Each cheek of a small drone shows a cluster of seven white light dots. One LED module inside must light all seven evenly, and the part must close the holes against dust.

Measured from the middle hole, x along the body and z up:

- Holes of 3 mm at x 0 and ±6.8 on z 0, and at x ±3.4 on z ±2.6. All run square to the body's centre plane.
- Inside the skin is a flat seat, turned 13.5° from that plane. At the middle hole it lies 1.9 mm behind the outer surface. The skin is widest 0.8 mm below that hole, and leans in by 10° above and below this line.
- The LED module, 8 x 5 mm, lies parallel to the centre plane, its face 2.7 mm behind the seat at the middle.
- The part goes in from inside, all seven dots at once.
- 240 a year; the body is handled roughly.

White PA12 scatters light by itself, so one printed piece, left unpainted, is both diffuser and plug. Seven loose lenses would each need placing.

Seven light pipes stand on a plate of 17 × 8.6 mm, 1 mm thick, which follows the seat's 13.5° and is bonded to it. The plate clears the LED module asked for below by about 1.6 mm all over.

A module of 8 × 5 mm, parallel to the centre plane, can't light the seven dots evenly. It ends 2.8 mm short of the outer dots' middles, and at x -6.8 the plate's back lies level with its face (1.6 - 6.8 × tan 13.5° = 0), so that dot gets next to no direct light. The lamp's designer is therefore asked for a module of 16 × 7 mm with seven LEDs, one behind each pipe, and for a holder turned by 13.5°, so that the module lies parallel to the seat with its face still 2.7 mm behind it. The plate's flat back is then equally far from all seven LEDs. Until both are agreed, the need for even light isn't met, and the part must not be made.

The pipes are 2.3 mm across in holes of 3. That leaves 0.35 mm all round, because seven printed pipes must enter seven printed holes together; clear glue fills the gaps. They run square to the centre plane, as the holes do, not square to the plate.

The middle row stands 2.5 mm above the plate and the outer rows 2.0, to suit the skin's lean. The ends are rounded by 0.7 mm and stand 0.2 to 0.7 mm proud, least in the lower row and most at the ends of the middle one.

The part in CadQuery (millimetres):

```python
"""Cheek lens: seven domed light pipes on a plate. x and z count from the middle hole, y outward from the body's centre plane."""

import math
import cadquery as cq

NOSE_X, TAIL_X = -140, 262
BEAM = [(NOSE_X, 13.5), (-128, 19), (-113, 24), (-90, 28.5), (-55, 32.5), (-10, 34), (25, 32), (55, 26.5), (85, 19), (112, 13), (138, 11), (190, 12), (228, 11.6), (TAIL_X, 9)]  # half the width
LEAN = [(NOSE_X, 10), (40, 10), (130, 7), (190, 2.5), (TAIL_X, 2.5)]  # of the flanks in degrees, above and below their widest line
CHEEK_X = -108.3
CHEEK_STEP = (3.4, 2.6)
CHEEK_DOTS = [(i * CHEEK_STEP[0], j * CHEEK_STEP[1]) for i in range(-2, 3) for j in (-1, 0, 1) if (i + j) % 2 == 0]
CHEEK_SINK = 2.1
CHEEK_SLOPE = 13.5
CHEEK_D, CHEEK_HOLE = 2.3, 3


def tand(angle):
    return math.tan(math.radians(angle))


def along(line, x):
    """The value at x of a fair curve that passes through the line's points and never overshoots them."""
    steps = [b[0] - a[0] for a, b in zip(line, line[1:])]
    rates = [(b[1] - a[1]) / h for a, b, h in zip(line, line[1:], steps)]
    inner = [3 * (g + h) / ((2 * h + g) / p + (h + 2 * g) / q) if p * q > 0 else 0 for p, q, g, h in zip(rates, rates[1:], steps, steps[1:])]
    slopes = [rates[0], *inner, rates[-1]]
    k = max([0, *(i for i in range(len(steps)) if line[i][0] <= x)])
    h, t = steps[k], (x - line[k][0]) / steps[k]
    return (1 + 2 * t) * (1 - t) ** 2 * line[k][1] + t * (1 - t) ** 2 * h * slopes[k] + t * t * (3 - 2 * t) * line[k + 1][1] + t * t * (t - 1) * h * slopes[k + 1]


def across(x, z, d, y0, y1):
    """A round bar along y from y0 to y1."""
    return cq.Workplane("XZ", origin=(x, y0, z)).circle(d / 2).extrude(y0 - y1)


def cheek_y(x):
    """The cheek lens's outer face, which follows the flank."""
    return along(BEAM, CHEEK_X) - CHEEK_SINK + x * tand(CHEEK_SLOPE)


def cheek_plate(inner, outer, rim):
    """A slab between two heights above the lens's outer face, with a rim round the seven holes."""
    half = 2 * CHEEK_STEP[0] + CHEEK_HOLE / 2 + rim
    return (
        cq.Workplane("XY")
        .polyline([(x, cheek_y(x) + high) for x, high in ((-half, inner), (half, inner), (half, outer), (-half, outer))])
        .close()
        .extrude(CHEEK_STEP[1] + CHEEK_HOLE / 2 + rim, both=True)
        .edges("|Y")
        .fillet(2 + rim)
    )


lens = cheek_plate(-1, 0, 0.2)
for x, z in CHEEK_DOTS:
    lens = lens.union(across(x, z, CHEEK_D, cheek_y(x) - 0.5, cheek_y(x) + CHEEK_SINK + 0.4 - abs(z) * tand(LEAN[0][1])))
lens = lens.edges("%CIRCLE").fillet(0.7)

result = lens
```
